- The upper half of a small drone camera's case; 30,000 a year.
- Datum: the circuit board's centre, y aft; heights from the plane where the case halves meet.
- Above: a carrier plate 1.5 thick, flat underside at 6.7, with a 17 mm square window at the centre. Four 2 mm screws come down through it at x ±10.5, y -16.5 and 16, through this part and the board into the lower half.
- The plate's rim hangs down to 2.5. Where the case passes it, at y -30.5 and 27.5, it has gaps 29 wide at the plate and 34.2 at the rim's foot. Above 5.4, rubber damper ends stand in to x ±15.8.
- Board: top face at -0.25. Its heat sink, 14 mm square, reaches 8.15 and gives off about 1 W.
- Lower half: outline 38.4 wide, from y -37.3 to 33, with a round finger scoop of 9 mm radius in each side at y -2, cut in to x ±15.6.
- Lens drum: 3 mm trunnions at y -30.4, height -6.2, in open saddles at x ±7.55. They must not lift out. Two tabs at x ±4.7, 1.8 thick and reaching 8 from the trunnions' axis, point aft when level and must stop 45° higher.
- A 2.2 mm antenna lead leaves aft, on the joint.

Four screws already pass through everything, so this part needs no fastening of its own. Its flat roof lies against the carrier plate, and four hollow bosses reach down to the board. Tightening the screws clamps plate, case and board together.

A 17 mm window in the roof matches the one in the plate and opens the heat sink to the air above. Its fins end level with the plate's top, with 1.5 mm free on each side.

The lens drum is held from above too. Two fingers reach down to 0.08 mm over the trunnions and close the saddles without pinching them. Two shorter fingers meet the drum's tabs at 45° and end the tilt. The lens therefore needs no pin, clip or screw.

The wall is 1.3 mm of ABS, enough for a light, shaded case. The sides draw in toward the roof, half a groove seats the antenna lead, and the scoops continue those of the lower half. Everything faces one way, so the mould has no slides.

The part in build123d (millimetres):

```python
"""Camera top. The brief's datum lies at (0, -42, 110.5) here; the axes point the same way."""

import math
from build123d import *

DRAFT = 1
CLEAR_D = 2.3
BOSS_D = 4.2
DAMPER_Z = 124
DAMPER_GAP = 10.6
CAMERA_SEAM, CAMERA_WALL = 110.5, 1.3
CAMERA = [(0, -79.3), (14.5, -78.6), (18, -64), (19.2, -42), (17, -14), (0, -9)]
CAMERA_TOP = [(109.5, -0.1, 0, -0.1), (CAMERA_SEAM, 0, 0.1, 0), (112.6, 0.9, 0.3, 1), (115, 3.4, 0.9, 3), (117.2, 5.2, 2.6, 5.5)]
CAMERA_SCREWS = [(x, y) for x in (-10.5, 10.5) for y in (-58.5, -26)]
CAMERA_BOARD, CAMERA_BOARD_Y, CAMERA_BOARD_Z = (32, 42, 1), -42, 109.25
SINK_WINDOW = 17
CARD_Y = -44
SCOOP_X, SCOOP_R = 15.6, 9  # a fingertip's way to the memory card and the camera cable's plug, in the lower half
EYE_Y = -72.4
EYE_Z = 104.3
EYE_W = 12
EYE_TILT = 45
TAB_X = 4.7
TAB_L = 8
TAB_T = 1.8
TRUNNION_D = 3
SADDLE_GAP = 0.8
SADDLE_T = 1.5
STEM_D = 2.2
STEM_GRIP = 3


def tan(degrees):
    return math.tan(math.radians(degrees))


def both_sides(points):
    return [(side * x, y) for x, y in points for side in (1, -1)]


def symmetric(half):
    """A closed outline from its +X half."""
    return [*half, *((-x, y) for x, y in reversed(half) if x)]


def rounded(points, reach):
    """A closed outline in XY whose corners are blended over that reach."""
    pts = [Vector(*p) for p in points]
    toward = lambda p, q: p + (q - p).normalized() * min(reach, 0.45 * (q - p).length)
    corners = [(toward(p, a), p, toward(p, b)) for a, p, b in zip(pts[-1:] + pts, pts, pts[1:] + pts[:1])]
    return Wire([e for c, d in zip(corners, corners[1:] + corners[:1]) for e in (Edge.make_bezier(*c), Edge.make_line(c[2], d[0]))])


def even(rows, count):
    """Rows of sizes at even steps, on curves through the given ones that never overshoot: a loft through uneven sections bulges."""
    steps = [math.hypot(b[0] - a[0], max(abs(v - u) for u, v in zip(a[1:], b[1:]))) for a, b in zip(rows, rows[1:])]
    rates = [[(v - u) / h for u, v in zip(a, b)] for a, b, h in zip(rows, rows[1:], steps)]
    slopes = [rates[0], *([2 * p * q / (p + q) if p * q > 0 else 0 for p, q in zip(a, b)] for a, b in zip(rates, rates[1:])), rates[-1]]
    out = []
    for i in range(count):
        s, k = i * sum(steps) / (count - 1), 0
        while k < len(steps) - 1 and s > steps[k]:
            s, k = s - steps[k], k + 1
        t, h = s / steps[k], steps[k]
        out.append(tuple((1 + 2 * t) * (1 - t) ** 2 * a + t * (1 - t) ** 2 * h * p + t * t * (3 - 2 * t) * b + t * t * (t - 1) * h * q for a, b, p, q in zip(rows[k], rows[k + 1], slopes[k], slopes[k + 1])))
    return out


def lofted(wires, ruled=False):
    with BuildPart() as body:
        loft([Face(w) for w in wires], ruled=ruled)
    return body.part


def peg(at, tip, root, d, draft=0.6):
    """A round boss or core pin along Z, d across at its tip and growing toward its root."""
    wide = d + 2 * abs(root - tip) * tan(draft)
    with BuildPart() as pin:
        with BuildSketch(Plane.XZ):
            Polygon((0, tip), (d / 2, tip), (wide / 2, root), (0, root), align=None)
        revolve(axis=Axis.Z)
    return Pos(*at) * pin.part


def pad(at, tip, root, w, l, r=0.0, draft=0.6, turn=0):
    """A rib, pad or window along Z, w by l at its tip and growing toward its root."""
    grow = abs(root - tip) * tan(draft)
    with BuildPart() as block:
        for z, more in ((tip, 0), (root, grow)):
            with BuildSketch(Plane.XY.offset(z)):
                RectangleRounded(w + 2 * more, l + 2 * more, r + more) if r else Rectangle(w + 2 * more, l + 2 * more)
        loft(ruled=True)
    return Pos(*at) * Rot(Z=turn) * block.part


def rod(start, way, length, d):
    return Solid.make_cylinder(d / 2, length, Plane(start, z_dir=way))


def dish(half, rows, wall=0.0, blend=6):
    """A bowl from a plan outline that draws in from row to row; it is cut off at its seam. With a wall, the room in it, which begins a little past the seam."""
    wide, front, rear, wires = max(x for x, _ in half), half[0][1], half[-1][1], []
    seam, rows = rows[1][0], even(rows, 14)
    for k, (z, *insets) in enumerate(rows):
        a, b = rows[max(k - 1, 0)], rows[min(k + 1, len(rows) - 1)]
        dx, d0, d1 = (inset + wall * math.hypot(1, (b[i] - a[i]) / (b[0] - a[0])) for i, inset in enumerate(insets, 1))
        points = [(x * (wide - dx) / wide, front + d0 + (y - front) * (1 - (d0 + d1) / (rear - front)), z) for x, y in symmetric(half)]
        wires.append(rounded(points, blend))
    up = rows[-1][0] > rows[0][0]
    with BuildPart() as bowl:
        add(lofted(wires))
        if wall:
            split(bisect_by=Plane.XY.offset(rows[-1][0] + (-wall if up else wall)), keep=Keep.BOTTOM if up else Keep.TOP)
        else:
            split(bisect_by=Plane.XY.offset(seam), keep=Keep.TOP if up else Keep.BOTTOM)
    return bowl.part


LOWER_WEB = DAMPER_Z - DAMPER_GAP / 2


def sink_window(floor):
    """The video module's heat sink reaches up through this window to the air above the carrier plate."""
    return pad((0, CAMERA_BOARD_Y), floor, LOWER_WEB + 1, SINK_WINDOW, SINK_WINDOW, 2, DRAFT)


SADDLE_X = EYE_W / 2 + SADDLE_GAP + SADDLE_T / 2
STEM_Y = CAMERA_BOARD_Y + CAMERA_BOARD[1] / 2 - STEM_GRIP
CAMERA_BOARD_TOP = CAMERA_BOARD_Z + CAMERA_BOARD[2]


def camera_shell(rows, wall=0.0):
    """One half of the case, with a finger scoop in each side; with a wall, the room in it."""
    way = math.copysign(1, rows[-1][0] - CAMERA_SEAM)
    with BuildPart() as case:
        add(dish(CAMERA, rows, wall))
        add([peg(at, CAMERA_SEAM - 2 * way, CAMERA_SEAM + 14 * way, 2 * (SCOOP_R + wall), DRAFT) for at in both_sides([(SCOOP_X + SCOOP_R, CARD_Y)])], mode=Mode.SUBTRACT)
    return case.part


def stem_seat():
    return rod((0, STEM_Y, CAMERA_SEAM), (0, 1, 0), 20, STEM_D)


def camera_top_holes():
    top = CAMERA_TOP[-1][0]
    return [sink_window(top - CAMERA_WALL - 0.1), *(peg(at, CAMERA_BOARD_TOP - 0.1, top + 1, CLEAR_D - 0.1) for at in CAMERA_SCREWS)]


top = CAMERA_TOP[-1][0]
with BuildPart() as room:
    add(camera_shell(CAMERA_TOP, CAMERA_WALL))
    add([peg(at, CAMERA_SEAM, top, BOSS_D + 0.2) for at in CAMERA_SCREWS], mode=Mode.SUBTRACT)
with BuildPart() as case:
    add(camera_shell(CAMERA_TOP))
    add([room.part, stem_seat()], mode=Mode.SUBTRACT)
    add([peg(at, CAMERA_BOARD_TOP, CAMERA_SEAM + 0.5, BOSS_D + 0.1) for at in CAMERA_SCREWS])
    add(camera_top_holes(), mode=Mode.SUBTRACT)
    # two fingers close the saddles over the trunnions
    add([pad((side * SADDLE_X, EYE_Y), EYE_Z + TRUNNION_D / 2 + 0.08, top - 0.6, SADDLE_T - 0.1, TRUNNION_D - 0.1) for side in (1, -1)])
    reach = Vector(0, TAB_L, TAB_T / 2).rotate(Axis.X, EYE_TILT)
    add([pad((side * TAB_X, EYE_Y + reach.Y), EYE_Z + reach.Z, top - 0.6, 1.2, 2.4) for side in (1, -1)])

result = case.part
```
